A self-driving shopping cart has a low tray for heavy goods, made of thin plastic. Its floor needs support from below.

- Load: 10 kg, spread over the tray's floor.
- Datum: the drive axle's midpoint, with y rearward and z from the floor.
- Four spacers end at z 260, at x ±105, y ±120. The tray's underside lies at z 263. M4 screws pass through tray and support into the spacers.
- The tray's floor is an oval about y 2. It is flat over 404 mm of width and from y -218 to 267; beyond that it curves up.
- Two steel ribs below, at x ±75, reach z 255, and rise higher ahead of y -221.
- Spilled drinks are possible.
- 100 a year.

Spacers and tray leave exactly 3 mm, so the question is which material is stiff enough at that thickness. Take the whole 100 N at the middle of the 240 mm span, on a strip 200 mm wide: 3 mm of aluminium sags about 1 mm. A plastic sheet would sag some thirty times as much. Steel would be stiffer but nearly three times as heavy, with no need for it.

The outline follows the tray: an oval 390 mm wide, cut straight at y -210 and ending at y 260. That keeps it about 7 mm inside the flat of the floor, so it never presses on the curved corner. It also stays clear of the rising ribs. The two front corners are rounded to 30 mm.

Four 4.5 mm holes are its only features. It is laser cut from 6061-T6 and left bare, as spilled drinks do not rust it.

The part in CadQuery (millimetres):

```python
"""Well plate: the support under the tray, which is called the well here. Its underside is z 0 here, and z 260 on the cart."""

import math
import cadquery as cq

SIDES = (-1, 1)
CLEAR = {3: 3.4, 4: 4.5, 5: 5.5, 6: 6.6, 8: 9}  # clearance holes


def pairs(*points):
    """Each point on the left and on the right."""
    return [(side * x, *rest) for x, *rest in points for side in SIDES]


WELL_Y = 2
WELL_OVAL = (215, 278, 192)  # at the rim
WELL_CORNER = 30
WELL_PLATE_T, WELL_PLATE_INSET, WELL_PLATE_Y = 3, 20, -210  # the plate that carries its floor
WELL_POSTS = pairs((105, -120), (105, 120))


def oval(half_w, half_l, end_r, grow=0.0):
    """Four tangent arcs, long along y, grown by `grow` all round."""
    c = half_l - end_r
    side_r = (half_w**2 + c**2 - end_r**2) / (2 * (half_w - end_r))
    turn, r = math.atan2(c, side_r - half_w), end_r + grow
    x, y = r * math.cos(turn), c + r * math.sin(turn)
    w, l = half_w + grow, half_l + grow
    return (
        cq.Workplane("XY")
        .moveTo(x, -y)
        .threePointArc((w, 0), (x, y))
        .threePointArc((0, l), (-x, y))
        .threePointArc((-w, 0), (-x, -y))
        .threePointArc((0, -l), (x, -y))
        .close()
    )


front = (
    cq.Workplane("XY")
    .box(2 * WELL_OVAL[0], 100, WELL_PLATE_T, centered=(True, False, False))
    .translate((0, WELL_PLATE_Y - 100, 0))
)

plate = (
    oval(*WELL_OVAL, -WELL_PLATE_INSET)
    .extrude(WELL_PLATE_T)
    .translate((0, WELL_Y, 0))
    .cut(front)
    .edges("|Z")
    .edges("<Y")
    .fillet(WELL_CORNER)
    .faces(">Z")
    .workplane(origin=(0, 0, 0))
    .pushPoints(WELL_POSTS)
    .hole(CLEAR[4])
)

result = plate
```
